On the crank side of a baitcasting reel, the end of the spool's shaft needs a closed end bearing that can be opened and oiled by hand. All heights are from the cover's outer face.

- A bronze bushing stands 2.6 mm high with an M6 × 0.5 thread outside.
- The 1.95 mm shaft ends at 3.85 mm. It bears on a loose hard disc, 5.3 mm across and 0.5 mm thick, with 0.05 mm of play.
- A felt washer, 6 mm across and 1 mm thick, must grip inside the part, hold oil and keep the disc in when the part is off.
- The shaft pushes outward with up to 60 N.
- The crank arm sweeps past at 8.95 mm.
- Splashes; the part is in plain view and must stay bright. 50,000 a year.

A blind cap, screwed onto the bushing until it seats on the cover, closes the bearing and fixes the disc's height in one piece. It is turned from C360 brass, which cuts cleanly at fine threads, and then chromed.

The bore is 4.4 mm deep, so the disc lies at its end and meets the shaft at the right height. The first 3.4 mm is tapped. About five pitches engage the bushing, ample for 60 N. Beyond that the bore stays at 5.5 mm: the disc drops in freely, while the 6 mm felt is squeezed and grips.

Outside, the cap is 8 mm across. Its domed end rises to 5.5 mm, which clears the crank arm by more than 3 mm. The dome also leaves 1.1 mm of metal at the centre, where the shaft pushes. Three shallow grooves run round the wall, and still leave 0.8 mm over the thread.

The part in FreeCAD (millimetres):

```python
"""Head cap."""

import FreeCAD as App
import Part
from FreeCAD import Vector

FINE = 0.5
BUSH_THREAD = 6
HEAD_CAP_D, HEAD_CAP_H, HEAD_CAP_DOME, HEAD_CAP_DEPTH, CAP_GROOVES = 8, 4.2, 1.3, 4.4, (0.8, 1.55, 2.3)
GROOVE_CAP_W = 0.4


def domed(d, z, rise):
    """A round bar up to z with a spherical crown on it."""
    r = ((d / 2) ** 2 + rise**2) / (2 * rise)
    bar = Part.makeCylinder(d / 2, z + rise)
    return bar.common(Part.makeSphere(r, Vector(0, 0, z + rise - r)))


cap = domed(HEAD_CAP_D, HEAD_CAP_H, HEAD_CAP_DOME)
for z in CAP_GROOVES:
    base = Vector(0, 0, z - GROOVE_CAP_W / 2)
    groove = Part.makeCylinder(HEAD_CAP_D, GROOVE_CAP_W, base).cut(
        Part.makeCylinder((HEAD_CAP_D - GROOVE_CAP_W) / 2, GROOVE_CAP_W, base)
    )
    cap = cap.cut(groove)
cap = cap.cut(Part.makeCylinder(BUSH_THREAD / 2, HEAD_CAP_DEPTH - 2 * FINE))
cap = cap.cut(Part.makeCylinder((BUSH_THREAD - FINE) / 2, HEAD_CAP_DEPTH))

result = cap.removeSplitter()
Part.show(result)
```
